- Job: clamp a wheelchair hub motor to the chair's frame. It doesn't turn.
- Datum: the hub's mounting face; minus is into the hub.
- Motor housing, aluminium with a yield of 160 MPa: a 14.00 mm bore from −20 to −6, with a 0.3 mm chamfer at its inner mouth. At −20 it opens into a 22 mm bore.
- A bearing's wave washer, 17.5 × 21.5 mm, needs a flat face at −23.
- Steel torque plate: 14.4 mm hole, −6 to 0.
- Frame bracket: 8 to 12 mm thick, 12 mm hole. An M12 nut, 16.1 mm high, is tightened to 60 N m on its far side.
- The clamped stack must not slip or tip over under the wheel's shocks, so the full preload is needed.
- Rain and road salt outside.
- 6,000 a year.

Tightening to 60 N m pulls with about 60 / (0.2 × 0.012) = 25 kN. Over the M12 stress area of 84 mm² that is 297 MPa. Mild steel would yield, so I turn the axle from quenched and tempered 42CrMo4 bar and zinc-plate it.

The pull needs a head inside the housing. It is 21.6 mm across to enter the 22 mm bore, and 3 mm thick, which puts its front face where the wave washer needs it. Between the bore's chamfer and its own, it bears on 166 mm², or about 150 MPa. That is only about 6 % below the aluminium's yield, and the weak spot of this joint.

Behind the head the seat is 14.04 mm, a 0.04 mm press in the housing. It runs on into the torque plate's hole and tapers to the 12 mm shank before the mounting face. The shank stands out 32 mm: on the thickest bracket the nut ends 3.9 mm short of the tip. A 1.2 mm chamfer starts the nut.

The part in build123d (millimetres):

```python
"""Axle. z = 0 is the head's front face, 23 mm inside the hub's mounting face; z points out toward the nut."""

from build123d import *

AXLE_HEAD_D, AXLE_HEAD, AXLE_SEAT_D, AXLE_SEAT = 21.6, 3, 14, 19
AXLE_D = 12
AXLE_LENGTH = 55
CENTRE = [(0, 0)]


def outline(points, plane=Plane.XY):
    """A sketch through points (u, v), or (u, v, radius) for a rounded corner."""
    with BuildSketch(plane) as sketch:
        with BuildLine():
            Polyline([p[:2] for p in points], close=True)
        make_face()
        for p in points:
            if len(p) == 3:
                fillet(sketch.vertices().sort_by_distance(p[:2])[0], p[2])
    return sketch.sketch


def spin(points, mode=Mode.ADD):
    """Revolves a half section of (r, z) points about z."""
    revolve(outline(points, Plane.XZ), Axis.Z, mode=mode)


def bosses(places, points, mode=Mode.ADD):
    """Round features at places, from their flank of (r, z) points."""
    with BuildPart(mode=Mode.PRIVATE) as feature:
        spin([(0, points[0][1]), *(p for p in points if p[0]), (0, points[-1][1])])
    with Locations(*places):
        add(feature.part, mode=mode)


AXLE_FLANK = [(AXLE_HEAD_D / 2 - 0.3, 0), (AXLE_HEAD_D / 2, 0.3), (AXLE_HEAD_D / 2, AXLE_HEAD - 0.5), (AXLE_HEAD_D / 2 - 0.5, AXLE_HEAD),
              (AXLE_SEAT_D / 2 + 0.02, AXLE_HEAD), (AXLE_SEAT_D / 2 + 0.02, AXLE_HEAD + AXLE_SEAT - 2), (AXLE_D / 2, AXLE_HEAD + AXLE_SEAT),
              (AXLE_D / 2, AXLE_LENGTH - 1.2), (AXLE_D / 2 - 1.2, AXLE_LENGTH)]

with BuildPart() as axle:
    bosses(CENTRE, AXLE_FLANK)

result = axle.part
```
